- Last link of a sack-handling robot: it hangs on the tilt axis and holds the drive that turns the tool.
- Datum: where the two axes cross; x toward the tool, y along the tilt axis.
- Tilt reducer: output face 100 mm across at y = 60, looking right; six M8 threads on an 80 mm circle, 6 mm dowel. Its input shaft needs a 12 × 24 × 6 mm bearing there.
- Tool reducer: pilot 113 mm, flange 133 mm seated at x = 106, sixteen M5 screws on a 123 mm circle.
- Motor: 80 mm square, flange at x = 62, body 170 mm back from it, pilot 70 mm, four M5 on a 90 mm circle.
- Seal 125 × 140 × 8 mm round the tool flange, ending at x = 172.
- The forearm's cheek passes at y = 78.
- Cable clamp on the right side, centred at x = 84: 56 mm upright × 16 mm, two M4 screws 44 mm apart.
- 50 kg centred at x = 430; drive peaks of 600 N m.
- Grease inside, dust outside; 300 a year.

A round housing, a flat disc and an arm joining them off-centre suit one sand casting. A356 keeps the weight at the end of the robot low. It is heat-treated to T6 before machining, for the sake of the reducer screws' threads.

The seal and the forearm fix the housing's size. At 148 mm across it leaves 4 mm of wall round the 140 mm seal and 4 mm to the cheek.

The motor stays in the open, beside the arm. The arm's inner face lies at y = 42, 2 mm from the motor. A plain plate there would be only 21 mm deep, so a 12 mm rib runs along each side of the motor and deepens toward the housing, to about y = 4 where it meets the housing's back. There the arm is a channel about 62 mm deep against twisting and bending.

The disc, 108 mm across, centres on the reducer's rim in a 3 mm recess and holds the input's bearing. Its M8 screws are sunk 9 mm on spring washers, to clear the motor. Seats for both reducers, the motor and the seal are milled from three sides.

CAD program (build123d, mm):

```python
"""Wrist housing."""

import functools
import math
from typing import NamedTuple
from build123d import *

STOCK = 3  # on machined faces of castings
EDGE_BREAK = 0.5
PILOT_PLAY, PRESS = 0.04, 0.02
PITCH = {3: 0.5, 4: 0.7, 5: 0.8, 6: 1, 8: 1.25, 10: 1.5, 12: 1.75, 16: 2, 20: 2.5}
CLEARANCE = {3: 3.4, 4: 4.5, 5: 5.5, 6: 6.6, 8: 9, 10: 11, 12: 13.5, 16: 17.5, 20: 22}
MOTOR_THREAD = {5: 10, 8: 14, 12: 15}  # blind, so that they stay out of the grease
TAPER_PLUGS = {8: (1, 8), 10: (1, 8), 16: (1.5, 10)}  # DIN 906: pitch, length
SPRING_WASHER = (8.4, 18, 2)  # DIN 6796, pressed flat
END_PLAY = 0.3  # of a shaft between two bearings
ZERO_HOLE = (4, 6)  # one on each side of a joint; a gauge with two pins goes into them when the axis is at zero


class Servo(NamedTuple):
    side: int
    flange: int
    body: int
    cap_d: int
    cap: int
    pilot: float
    pilot_h: int
    pcd: int
    screw: int
    shaft: int
    shaft_l: int
    shaft_screw: int
    rotor_d: int
    bearing: tuple
    plug: int


class Reducer(NamedTuple):
    """Depths count from the carrier's face."""
    od: int
    pilot: int
    carrier: int
    bore: int
    lip: int
    front: int
    back: int
    case: int
    length: int
    case_screws: tuple  # count, circle, size
    carrier_screws: tuple
    dowel: int
    grease_ways: tuple = ()  # through a hollow one's carrier: circle, diameter
    input_bearing: tuple = ()


SMALL = Servo(80, 8, 140, 70, 30, 70, 3, 90, 5, 19, 40, 6, 44, (22, 42, 12), 12)
R5 = Reducer(133, 113, 100, 32, 6, 34, 50, 56, 56, (16, 123, 5), (6, 80, 8), 6)


class LeadClamp(NamedTuple):
    length: int
    lanes: dict  # lane: its place along the clamp

    @property
    def screws(self):
        return [(side * (self.length / 2 - 6), 0) for side in (-1, 1)]


J5_Y = 60
TAIL_BEARING, TAIL_RELIEF = (12, 24, 6), (20, 14)  # in the wrist housing, for the far end of J5's input
J5_OUTLET_DEPTH = 11  # from the carrier's face to the grease way, which passes under that bearing's shoulder
J6_X, J6_MOTOR_X, HOUSING_R, HOUSING_END = 156, 62, 74, 172
DISC_R, DISC_Y = 54, 42
WRIST_RIB_Z, WRIST_RIB_X, WRIST_RIB_Y = (46, 58), 10, -8  # on both sides of J6's motor: their faces, where they begin, how far they reach across
WRIST_GAP, WRIST_CORNER = 86, 1.5  # milled between the ribs
TOOL_SEAL = (125, 140, 8)
FOUR_LEADS = LeadClamp(56, {1: 12, 2: 4, 5: -3.5, 0: -12})
LEAD_CLAMP_W = 16
UP = (0, 0, 1)
RIGHT = (0, -1, 0)
FORE = (1, 0, 0)
AFT = (-1, 0, 0)
HERE, FLIP = Location(), Rot(180, 0, 0)
ADD, SUBTRACT, INTERSECT = Mode.ADD, Mode.SUBTRACT, Mode.INTERSECT


def facing(origin, way):
    return Plane(origin, UP if way[0] else FORE, way).location


def polar(r, angle):
    return r * math.cos(math.radians(angle)), r * math.sin(math.radians(angle))


def ring(count, circle, start=None):
    """Points on a bolt circle, half a step off the x axis unless told otherwise."""
    return [polar(circle / 2, (180 / count if start is None else start) + 360 * k / count) for k in range(count)]


def spots(frame, points, z=0, flip=False):
    return [frame * Pos(x, y, z) * (FLIP if flip else HERE) for x, y in points]


def side_view(y):
    """A sketch plane with x forward and the sketch's y up; its normal points to the right."""
    return Plane((0, y, 0), FORE, RIGHT)


J5_IN_WRIST = facing((0, J5_Y, 0), RIGHT)
J6_IN_WRIST = facing((J6_X, 0, 0), FORE)
J6_MOTOR = facing((J6_MOTOR_X, 0, 0), FORE) * Rot(0, 0, 180)


def outline(points):
    """A polygon; a third number rounds that corner."""
    with BuildSketch() as sketch:
        Polygon(*[p[:2] for p in points], align=None)
        for p in points:
            if len(p) > 2:
                fillet(sketch.vertices().sort_by_distance((p[0], p[1], 0))[0], p[2])
    return Sketch([f if f.normal_at().Z > 0 else -f for f in sketch.faces()])


def rectangle(w, h, r=0, at=(0, 0)):
    with BuildSketch() as sketch, Locations(at):
        RectangleRounded(w, h, r) if r else Rectangle(w, h)
    return sketch.sketch


def teardrop(x0, r0, x1, r1):
    """Two circles on the x axis and their tangents."""
    angle = math.degrees(math.acos((r0 - r1) / (x1 - x0)))
    (a, b), (c, d) = polar(r0, angle), polar(r1, angle)
    with BuildSketch() as sketch:
        with BuildLine():
            ThreePointArc((x0 + a, b), (x0 - r0, 0), (x0 + a, -b))
            Line((x0 + a, -b), (x1 + c, -d))
            ThreePointArc((x1 + c, -d), (x1 + r1, 0), (x1 + c, d))
            Line((x1 + c, d), (x0 + a, b))
        make_face()
    return sketch.sketch


def turned(profile, at=HERE, mode=ADD):
    """Revolves (radius, height) points about the z axis of a place."""
    revolve(Plane(at * Rot(90, 0, 0)) * outline(profile), Plane(at).location.z_axis, mode=mode)


def prism(sketch, z0, z1, at=HERE, mode=ADD, taper=0):
    """Extrudes a sketch from z0 to z1 of a place; a taper narrows it toward z1."""
    face = sketch.face() if z1 > z0 else -sketch.face()
    extrude(face.moved(at * Pos(0, 0, z0)), abs(z1 - z0), taper=taper, mode=mode)


def blend(builder, radius, where, hollow=False):
    """Rounds the creases whose middle passes the test; hollow: only the inside corners among them."""
    sides = {}
    for face in builder.faces():
        for edge in face.edges():
            sides.setdefault(edge, []).append(face)

    def crease(edge):
        a, b = (face.normal_at(edge @ 0.5) for face in sides[edge])
        return a.get_angle(b) > 12 and (not hollow or builder.part.is_inside(edge @ 0.5 + (a - b).normalized() * 0.3))

    fillet([edge for edge, faces in sides.items() if len(faces) == 2 and where(edge @ 0.5) and crease(edge)], radius)


def drafted(low, high, half, at):
    """Keeps what lies between two faces along x of a place; they stand out toward its y = 0, the parting."""
    out = half * math.tan(math.radians(1.2))
    prism(outline([(low, -half), (high, -half), (high + out, 0), (high, half), (low, half), (low - out, 0)]), -1200, 1200, at, INTERSECT)


class Cut(NamedTuple):
    """Machined features of one size. Each place is a mouth, with z out of the metal; size is a diameter or (width, height, radius)."""
    name: str
    kind: str  # face, pocket, bore, lead-in, drill, drill blind, ream, ream blind, tap, tap through
    places: list
    size: object
    depth: float
    lead: float = 0
    fine: float = 0
    corner: float = 0  # the radius between a pocket's floor and its wall

    @property
    def pitch(self):
        return self.fine or PITCH[self.size]


def faced(name, place, size, stock=STOCK + 1, kind="face"):
    return Cut(name, kind, [p * Pos(0, 0, stock) for p in (place if isinstance(place, list) else [place])], size, stock)


def cutter(feature):
    r = 0 if isinstance(feature.size, tuple) else feature.size / 2
    with BuildPart() as tool:
        if not r:
            prism(rectangle(*feature.size), 0, -feature.depth)
            if feature.corner:
                fillet(tool.faces().sort_by(Axis.Z)[0].edges(), feature.corner)
        elif feature.kind == "tap":
            pitch = feature.pitch
            core, floor = round(feature.size - pitch + 0.01, 1) / 2, -feature.depth - 3 * pitch
            turned([(0, 0), (r, 0), (r, -feature.depth), (core, -feature.depth), (core, floor), (0, floor)])
        else:
            mouth = [(r + feature.lead, 0), (r, -feature.lead)] if feature.lead else [(r, 0)]
            turned([(0, 0), *mouth, (r, -feature.depth), (0, -feature.depth)])
    return tool.part.solid()


def machine(features):
    for feature in features:
        tool = cutter(feature)
        add([tool.moved(place) for place in feature.places], mode=SUBTRACT)


def break_edges(builder, rims):
    for rim in rims:
        chamfer(rim.edges(builder.part), EDGE_BREAK)


def radial(frame, r, angle, z):
    """A place on a round face, with z outward."""
    return frame * Rot(0, 0, angle) * facing((r, 0, z), FORE)


def plug_port(name, place, size, depth):
    """A passage from a cast or round face, with a thread for a taper plug; drawn parallel"""
    pitch, length = TAPER_PLUGS[size]
    mouth = [place * Pos(0, 0, 1)]
    return Cut(name, "tap", mouth, size, length + 3 * pitch + 1, fine=pitch), Cut(name, "drill blind", mouth, size - pitch, depth + 1)


def zero_holes(*places):
    return Cut("zero holes", "ream blind", [place * Pos(0, 0, 2) for place in places], ZERO_HOLE[0], ZERO_HOLE[1] + 2)


def lead_clamp_threads(clamp, place):
    return Cut("lead clamp threads", "tap", spots(place, clamp.screws), 4, 10)


def case_points(r):
    return ring(*r.case_screws[:2])


def carrier_points(r):
    return ring(*r.carrier_screws[:2])


def dowel_point(r):
    return [(r.carrier_screws[1] / 2, 0)]


def case_seat(name, r, frame, run_out=2):
    """run_out: how far the bore goes on past the end of the reducer's case."""
    size = r.case_screws[2]
    return [Cut(f"{name} pilot bore", "bore", [frame * Pos(0, 0, -r.back)], r.pilot, r.case - r.back + run_out, 1 if r.od > 200 else 0.5),
            Cut(f"{name} case threads", "tap", spots(frame, case_points(r), -r.back), size, round(1.6 * size) + 4)]


def dowel_slot(name, r, places, depth):
    """The carrier is centred by its rim, so its dowel only clocks it, in a radial slot."""
    return Cut(f"{name} dowel slot", "pocket", places, (r.dowel + 3, r.dowel + 2 * PILOT_PLAY, r.dowel / 2), depth)


def carrier_seat(name, r, frame, rim, wall):
    return [Cut(f"{name} carrier recess", "bore", [frame * Pos(0, 0, -rim) * FLIP], r.carrier, rim, 0.5),
            Cut(f"{name} carrier screw holes", "drill", spots(frame, carrier_points(r), 0, True), CLEARANCE[r.carrier_screws[2]], wall),
            dowel_slot(name, r, spots(frame, dowel_point(r), 0, True), r.dowel + 1)]


WRIST_AXIS = facing((0, 0, 0), FORE)
DISC_OUT, J6_WALL = J5_Y + 3, 17
WRIST_PLUGS = [radial(J5_IN_WRIST, DISC_R, 180, J5_OUTLET_DEPTH), radial(WRIST_AXIS, HOUSING_R - 1, 0, 88)]
WRIST_CLAMP = facing((84, 8 - HOUSING_R, 0), RIGHT) * Rot(0, 0, 90)
J5_HEADS = 9  # counterbores' depth


@functools.cache
def wrist_skin():
    """The arm from J5's disc to J6's housing is a channel, with the motor between its ribs."""
    (near, far), root = WRIST_RIB_Z, J6_MOTOR_X + 12
    with BuildPart() as arm:
        prism(teardrop(0, DISC_R, root, far), 30 - WRIST_RIB_Y, -DISC_OUT - 10, side_view(0).location)
        plan = outline([(-DISC_R - 5, DISC_Y - 3.5), (WRIST_RIB_X, DISC_Y - 3.5, 30), (root, WRIST_RIB_Y), (root + far, WRIST_RIB_Y), (root + far, DISC_Y - 10),
                        (root + 4, DISC_OUT + 3.5, 30), (-DISC_R - 5, DISC_OUT + 3.5)])
        extrude(plan, far + 5, both=True, taper=1.2, mode=INTERSECT)
        channel = outline([(DISC_Y - 4, 0, 40), (DISC_Y - 3, near, 3), (-HOUSING_R, near), (-HOUSING_R, -near), (DISC_Y - 3, -near, 3)])
        prism(channel, -100, J6_MOTOR_X, Plane.YZ.location, SUBTRACT)
    with BuildPart() as wrist:
        turned([(0, J6_MOTOR_X - 4.5), (HOUSING_R - 4, J6_MOTOR_X - 4.5, 12), (HOUSING_R, J6_MOTOR_X + 40, 100), (HOUSING_R, HOUSING_END + 5), (0, HOUSING_END + 5)],
               WRIST_AXIS)
        drafted(J6_MOTOR_X - 2, HOUSING_END + 2, HOUSING_R + 1, Rot(90, 0, 0))
        add(arm.part)
        blend(wrist, 2.5, lambda p: J6_MOTOR_X - 6 < p.X < J6_MOTOR_X and abs(p.Z) < near + 1, hollow=True)
    return wrist.part


@functools.cache
def wrist_room():
    seat = J6_X - R5.back
    with BuildPart() as room:
        turned([(0, HOUSING_END + 8), (R5.od / 2 - 2, HOUSING_END + 8), (R5.od / 2 - 2, seat + STOCK), (R5.pilot / 2 - STOCK, seat + STOCK),
                (R5.pilot / 2 - STOCK, J6_MOTOR_X + J6_WALL, 5),
                (SMALL.pilot / 2 - STOCK, J6_MOTOR_X + J6_WALL), (SMALL.pilot / 2 - STOCK, J6_MOTOR_X - 8), (0, J6_MOTOR_X - 8)], WRIST_AXIS)
    return room.part


WRIST_CUTS = [
    faced("front face", WRIST_AXIS * Pos(0, 0, HOUSING_END), 2 * HOUSING_R + 4, 5),
    Cut("seal seat", "bore", [WRIST_AXIS * Pos(0, 0, HOUSING_END)], TOOL_SEAL[1], TOOL_SEAL[2], 0.5),
    Cut("J6 reducer recess", "pocket", [WRIST_AXIS * Pos(0, 0, HOUSING_END - TOOL_SEAL[2])], R5.od + 2, HOUSING_END - TOOL_SEAL[2] - J6_X + R5.back),
    *case_seat("J6", R5, J6_IN_WRIST),
    Cut("J6 motor pilot bore", "bore", [J6_MOTOR * Pos(0, 0, J6_WALL)], SMALL.pilot, J6_WALL + 5),
    faced("J6 motor face", facing((J6_MOTOR_X, DISC_Y - 65, 0), AFT), (WRIST_GAP, 130, 10.5), 15, "pocket")._replace(corner=WRIST_CORNER),
    Cut("J6 motor threads", "tap", spots(J6_MOTOR, ring(4, SMALL.pcd), 0, True), SMALL.screw, MOTOR_THREAD[SMALL.screw]),
    faced("lead clamp seat", WRIST_CLAMP, (FOUR_LEADS.length + 24, LEAD_CLAMP_W + 6, 8.5), 8, "pocket"),
    lead_clamp_threads(FOUR_LEADS, WRIST_CLAMP),
    faced("arm's inner face", facing((J6_MOTOR_X - 70, DISC_Y, 0), RIGHT), (130, WRIST_GAP, 10.5), 5, "pocket"),
    faced("disc face", J5_IN_WRIST * Pos(0, 0, J5_Y - DISC_OUT) * FLIP, 2 * DISC_R + 12, 5, "pocket"),
    *carrier_seat("J5", R5, J5_IN_WRIST, DISC_OUT - J5_Y, J5_Y - DISC_Y),
    Cut("input bearing seat", "bore", [J5_IN_WRIST * FLIP], TAIL_BEARING[1] - PRESS / 2, TAIL_BEARING[2] + END_PLAY, 0.5),
    Cut("bearing relief", "pocket", [J5_IN_WRIST * Pos(0, 0, TAIL_BEARING[2]) * FLIP], TAIL_RELIEF[0], TAIL_RELIEF[1] - TAIL_BEARING[2]),
    Cut("counterbores", "pocket", spots(J5_IN_WRIST, carrier_points(R5), J5_Y - DISC_Y + 5), SPRING_WASHER[1] + 1, J5_HEADS + 5),
    *plug_port("J5 grease outlet", WRIST_PLUGS[0], 8, DISC_R - TAIL_RELIEF[0] / 2 + 2),
    *plug_port("J6 grease inlet", WRIST_PLUGS[1], 8, 22),
    zero_holes(radial(J5_IN_WRIST, DISC_R, 90, 4), radial(WRIST_AXIS, HOUSING_R - 1, 180, 88)),  # J6's gauge takes the tool's pin hole
]
skin = wrist_skin()
room = wrist_room()
cuts = WRIST_CUTS
rims = ()

with BuildPart() as piece:
    add(skin)
    add(room, mode=SUBTRACT)
    machine(cuts)
    break_edges(piece, rims)

result = piece.part
```
